Each suction cup of a robot's gripper hangs below a 5 mm plate on a part that also passes its air. There the plate is an arm 22 mm wide, which ends 15 mm outward of the cup's axis.
- From above, a hollow M10 bolt comes through the plate and reaches 12 mm below the plate's underside.
- From below, the cup's hollow M10 stem screws in by 8 mm. Its hexagon, 14 mm across flats, seats against the part.
- The bolt clamps the part to the plate, against a piece of Ø42 on the plate's upper side.
- The cup pulls with up to 83 N and is also pushed sideways, at its lip 46 mm below the part.
- The air path must be tight; thread sealant is allowed.
- It should be light. We use 400 a year.

Bolt and stem share one axis and one thread, so the part is a turned piece with a single M10 thread right through. The same hole is the air way.

It is acetal, which is light, turns cleanly and is strong enough here: 83 N over 8 mm of M10 thread is under 1 MPa. The top is Ø42, like the piece above the plate, but the plate's arm is only 22 mm wide. A sideways push across the arm tips the part about the arm's edge, 11 mm from the axis, and the bolt takes this as pull. A push of 83 N at the lip would pull the bolt with 83 × 72 / 11 = 543 N, and the stem, whose hexagon bears 7 mm from the axis, with 83 × 46 / 7 = 545 N. With the cup's own 83 N that makes 2.5 MPa in the stem's 8 mm of thread, far under the 50 MPa or so at which acetal shears. After a 9 mm rim the part tapers to Ø18 at the bottom, just more than the 16.2 mm across the corners of the stem's hexagon. The cone takes away weight that carries nothing. The rim beside the arm carries nothing either: a top of Ø30 would hold as well across the arm and weigh 15 g less.

The height is 26 mm. Bolt and stem take 12 and 8 mm of it, so their ends stay 6 mm apart and neither stops the other from tightening.

The model, in build123d:

```python
"""Cup holder."""

from collections import namedtuple
from build123d import *

LEAD_IN = 0.5
HOLDER_D = 42
HOLDER_H = 26
Round = namedtuple("Round", "outer inner")  # two rows of (diameter, z), z rising; a third number is the radius of an arc to that point


def stepped(z, *steps):
    """From z on, each step is (diameter, z at its end)."""
    starts = [z, *[end for _, end in steps]]
    return [p for start, (d, end) in zip(starts, steps) for p in ((d, start), (d, end))]


def chamfered(shape, size=LEAD_IN):
    """The two rows with a lead-in on every square outside corner."""
    loop = [*shape.outer, *reversed(shape.inner)]
    flat = [Vector(p[0] / 2, p[1]) for p in loop]
    out = []
    for k, point in enumerate(loop):
        back, on = flat[k - 1] - flat[k], flat[(k + 1) % len(loop)] - flat[k]
        c = min(size, round(min(back.length, on.length) / 2.5, 1))
        if point[0] and c and on.normalized().cross(back.normalized()).Z > 0.999:
            out.append([(2 * q.X, q.Y) for q in (flat[k] + back.normalized() * c, flat[k] + on.normalized() * c)])
        else:
            out.append([point])
    count = len(shape.outer)
    return Round(sum(out[:count], []), sum(out[count:], [])[::-1])


def spin(shape, size=LEAD_IN, mode=Mode.ADD):
    """Revolves a turned section about z."""
    outer, inner = chamfered(shape, size)
    loop = [*outer, *reversed(inner)]
    with BuildSketch(Plane.XZ) as section:
        with BuildLine():
            for a, b in zip(loop, loop[1:] + loop[:1]):
                ends = (a[0] / 2, a[1]), (b[0] / 2, b[1])
                RadiusArc(*ends, b[2]) if len(b) > 2 else Line(*ends)
        make_face()
    revolve(section.sketch, Axis.Z, mode=mode)


def cup_holder_section():
    return Round([(18, -HOLDER_H), (HOLDER_D, -9), (HOLDER_D, 0)], stepped(-HOLDER_H, (10, 0)))


with BuildPart() as holder:
    spin(cup_holder_section())

result = holder.part
```
